The single driven wheel of a small toy robot needs a rim, 20,000 a year. It pushes by hand onto a hexagon shaft that is 5.9 mm across flats at its shoulder and tapers 0.6 degrees a side, with a 45-degree flare at its root that is 6.5 mm across flats on the shoulder and ends 0.3 mm out; two spring barbs begin 13 mm from the shoulder. The rubber tyre is 12.6 mm wide with a free bore of 53.3 mm and a groove 0.8 mm deep round the middle of that bore, and its mid-plane lies 8.5 mm from the shoulder. The gear box's nose ends 2.5 mm behind the shoulder, but two bosses on it reach further: the shaft's bearing, 11.5 mm across, ends 0.4 mm behind the shoulder, and a gear pin's boss, 4.4 mm across and 12 mm from the shaft's axis, ends 0.3 mm behind it. A child pushing the toy puts 0.2 N m through the wheel.

The rim is 55 mm across, so the tyre stretches 55/53.3, about 3%, and grips. A bead 0.8 mm high fills the tyre's groove and stops it walking off. The mould parts at this bead, where the tyre hides the gate mark.

The hub is exactly 13 mm long, so the barbs spring out behind it. It reaches 8.5 mm toward the motor from the tyre's mid-plane. The rim is 13 mm wide, so its edge stays 2 mm in front of the shoulder. The hexagon bore starts at 6 mm and tapers with the shaft, which also lets the mould's pin draw. Its mouth opens to 6.6 mm over the first 0.3 mm, to clear the flare at the shaft's root.

Between hub and rim I use a 3 mm disc, 33 mm across, then a 2 mm web with eight ribs. That keeps the ABS thin. The disc has eight 5.5 mm holes, four on the axes at 12 mm from the centre and four on a 12 mm square.

The part in CadQuery (millimetres):

```python
"""Rear rim. A dished rim whose long hub points to -z, at the motor.

The tyre's mid-plane is z = 0, so the shaft's shoulder lies at z = -8.5.
"""

import math
import cadquery as cq

PITCH = 12
DRAFT = 0.6
LEAD_IN = 0.3
HOLE_D = 5.5
RIB = 1.2
REAR_W = 13
RIM_D = 55
RIM_WALL = 2.2
RIM_WEB, RIM_DISC_D, RIM_DISC_T, RIM_RING_T, RIM_RIB_T, RIM_RIBS = 2, 33, 3, 5.5, 4.5, 8
RIM_HUB_D, RIM_HUB_IN, RIM_HUB_OUT = 10.5, 8.5, 4.5
DRIVE_AF = 6
RIM_BEAD_H, RIM_BEAD_W = 0.8, 2.4


def slope(height, angle=DRAFT):
    return height * math.tan(math.radians(angle))


def turned(*outline):
    """A solid of revolution about z from (radius, z) corners."""
    return cq.Workplane("XZ").polyline(outline).close().revolve(360, (0, 0, 0), (0, 1, 0))


def hexagon(flats, z, angle=0):
    """A hexagon bar along z, which narrows by angle toward z[1]."""
    corners = flats / math.cos(math.radians(30))
    return cq.Workplane("XY", origin=(0, 0, z[0])).polygon(6, corners).extrude(z[1] - z[0], taper=angle)


def hexagon_bore(flats, z, angle=0):
    """A hexagon bore with a lead-in at z[0]."""
    lead_in = hexagon(flats + 2 * LEAD_IN, (z[0], z[0] + 2 * LEAD_IN), angle=45)
    return hexagon(flats, z, angle=angle).union(lead_in)


r, top, lean = RIM_D / 2, REAR_W / 2, slope(REAR_W / 2, 1)
inside, disc = r - RIM_WALL, RIM_DISC_D / 2

half = turned(
    (0, 0), (r + RIM_BEAD_H, 0), (r + RIM_BEAD_H - 0.1, RIM_BEAD_W / 2 - 0.5), (r, RIM_BEAD_W / 2), (r - lean, top - LEAD_IN),
    (r - lean - LEAD_IN, top), (inside + LEAD_IN, top), (inside, top - LEAD_IN), (inside - lean, RIM_WEB / 2),
    (disc + 0.1, RIM_WEB / 2), (disc, RIM_RING_T / 2), (disc - RIB, RIM_RING_T / 2), (disc - RIB - 0.1, RIM_DISC_T / 2), (0, RIM_DISC_T / 2),
)
ribs = (
    cq.Workplane("XY")
    .polarArray((disc + inside) / 2, 180 / RIM_RIBS, 360, RIM_RIBS)
    .rect(inside - disc + RIB, RIB)
    .extrude(RIM_RIB_T / 2, taper=1)
)
hub = turned(
    (0, -RIM_HUB_IN),
    (RIM_HUB_D / 2 - slope(RIM_HUB_IN), -RIM_HUB_IN),
    (RIM_HUB_D / 2, 0),
    (RIM_HUB_D / 2 - slope(RIM_HUB_OUT), RIM_HUB_OUT),
    (0, RIM_HUB_OUT),
)
holes = (
    cq.Workplane("XY", origin=(0, 0, -REAR_W / 2))
    .polarArray(PITCH, 0, 360, 4)
    .circle(HOLE_D / 2)
    .extrude(REAR_W)
)
grid_holes = (
    cq.Workplane("XY", origin=(0, 0, -REAR_W / 2))
    .rarray(PITCH, PITCH, 2, 2)
    .circle(HOLE_D / 2)
    .extrude(REAR_W)
)

result = (
    half.union(ribs)
    .mirror("XY", union=True)
    .union(hub)
    .cut(holes)
    .cut(grid_holes)
    .cut(hexagon_bore(DRIVE_AF, (-RIM_HUB_IN, RIM_HUB_OUT), DRAFT))
)
```
